A plastic cable chain, 66 mm wide and 35 mm high, runs beside a steel beam and needs a bed. Two of these parts, end to end, cover the beam from about −1,880 to 335 mm, measured along it from the middle of the pedestal's foot.

- Beam: a flat side, 100 mm high. M5 threads 75 mm below its top, in two groups of four at 340 mm pitch, starting at −1,836.5 and −728.5.
- Chain: centred 41 mm out from the beam's side, its bed 139 mm below the beam's top. Its fixed end takes M5 screws from below at −914 and −896. From there its lower run goes toward −1,880; the cables that feed it come along the bed from the other end.
- Air: a 10 mm hose rises through the bed 47 mm out, in a 22 × 50 mm edge grommet centred at −710.

Chain and cables weigh about 4 kg. 800 a year; one part for both positions.

The bed lies 39 mm below the beam's underside, so the part is a channel with one tall side. That side rises 76 mm above the bed, overlaps the beam by 37 mm and takes the four M5 screws.

It is 2 mm DC01, laser-cut, bent twice and powder coated. The load is trivial; the two bends give the stiffness. Inside it is 78 mm wide, leaving 6 mm each side of the chain. The outer lip is 28 mm high and keeps the lower run from wandering off.

Each piece is 1,107 mm long, with its screw holes symmetrical about the middle. Both carry the chain's two holes and the hose opening, though each position uses only one of these. That costs a few seconds of cutting and saves a second part number.

The part in FreeCAD (millimetres):

```python
"""Traverse tray. x runs out from the beam's side, y along the beam from the tray's own end (at -1880 or -772), z up from the top of the bed."""

import FreeCAD as App
import Part
from FreeCAD import Vector


def grid(us, vs):
    return [(u, v) for u in us for v in vs]


def pair(half, middle=0):
    return (middle - half, middle + half)


def row(first, pitch, count):
    return [first + k * pitch for k in range(count)]


CLEARANCE = {3: 3.4, 4: 4.5, 5: 5.5, 6: 6.6, 8: 9, 10: 11, 12: 13.5, 16: 18}
GUIDE_H = 30
CHAIN_FLOOR = 18.5
CHAIN_SCREWS = grid(pair(9, 25), [0])
TRAVERSE_CHAIN_GAP, TRAVERSE_CHAIN_LEAD = 160, 840
PEDESTAL_H = 297
AIR_X, AIR_RISER_Y = 47, -700
BEAM_H = 100
PAD_T = 13
BEAM_TOP = PEDESTAL_H + PAD_T + BEAM_H
SEAT_T = 8
HOSE_WAY = (22, 50)
TRAY_T, TRAY_W, TRAY_LIP, TRAY_LANE = 2, 82, 28, 41
TRAVERSE_TRAY_L, TRAVERSE_TRAY_YS, TRAVERSE_TRAY_SCREWS = 1107, (-1880, -772), grid(row(43.5, 340, 4), [-75])  # in two lengths
CARRIAGE_Z = BEAM_TOP + SEAT_T + GUIDE_H
DECK_T = 20
CHAIN_END_Y = -90


def chain_screws(pivot, way):
    """Where a chain end's two screws lie, from its pivot."""
    return [pivot + way * along for along, _ in CHAIN_SCREWS]


TRAVERSE_CHAIN_Y = CHAIN_END_Y - TRAVERSE_CHAIN_LEAD
TRAVERSE_TRAY_Z = CARRIAGE_Z + DECK_T - 2 * CHAIN_FLOOR - TRAVERSE_CHAIN_GAP - BEAM_TOP  # top of its floor


def tray_section(web):
    """A channel: its floor's top at 0, its web against the member that carries it."""
    corners = [
        (0, web), (0, -TRAY_T), (TRAY_W, -TRAY_T), (TRAY_W, TRAY_LIP),
        (TRAY_W - TRAY_T, TRAY_LIP), (TRAY_W - TRAY_T, 0), (TRAY_T, 0), (TRAY_T, web),
    ]
    points = [Vector(x, 0, z) for x, z in corners]
    return Part.Face(Part.makePolygon(points + points[:1]))


def fold_edges(shape, z):
    """The tray's full-length edges at height z."""
    return [e for e in shape.Edges if abs(e.Length - TRAVERSE_TRAY_L) < 1e-4 and abs(e.CenterOfMass.z - z) < 1e-4]


tray = tray_section(76).extrude(Vector(0, TRAVERSE_TRAY_L, 0))
tray = tray.makeFillet(2 * TRAY_T, fold_edges(tray, -TRAY_T))  # outside of the bends
tray = tray.makeFillet(TRAY_T, fold_edges(tray, 0))  # inside of the bends

# Clearance holes in the web and, for the chain's end, in the floor
cuts = []
for y, z in TRAVERSE_TRAY_SCREWS:
    cuts.append(Part.makeCylinder(CLEARANCE[5] / 2, TRAY_T, Vector(0, y, z - TRAVERSE_TRAY_Z), Vector(1, 0, 0)))
for y in chain_screws(TRAVERSE_CHAIN_Y - TRAVERSE_TRAY_YS[0], 1):
    cuts.append(Part.makeCylinder(CLEARANCE[5] / 2, TRAY_T, Vector(TRAY_LANE, y, -TRAY_T)))

# Way through the floor for the hoses
hose_x = pair(HOSE_WAY[0] / 2, AIR_X)[0]
hose_y = pair(HOSE_WAY[1] / 2, AIR_RISER_Y - 10 - TRAVERSE_TRAY_YS[1])[0]
hose_way = Part.makeBox(HOSE_WAY[0], HOSE_WAY[1], TRAY_T, Vector(hose_x, hose_y, -TRAY_T))
upright = [e for e in hose_way.Edges if abs(e.CenterOfMass.z + TRAY_T / 2) < 1e-4]
cuts.append(hose_way.makeFillet(4, upright))

result = tray.cut(cuts).removeSplitter()
Part.show(result)
```
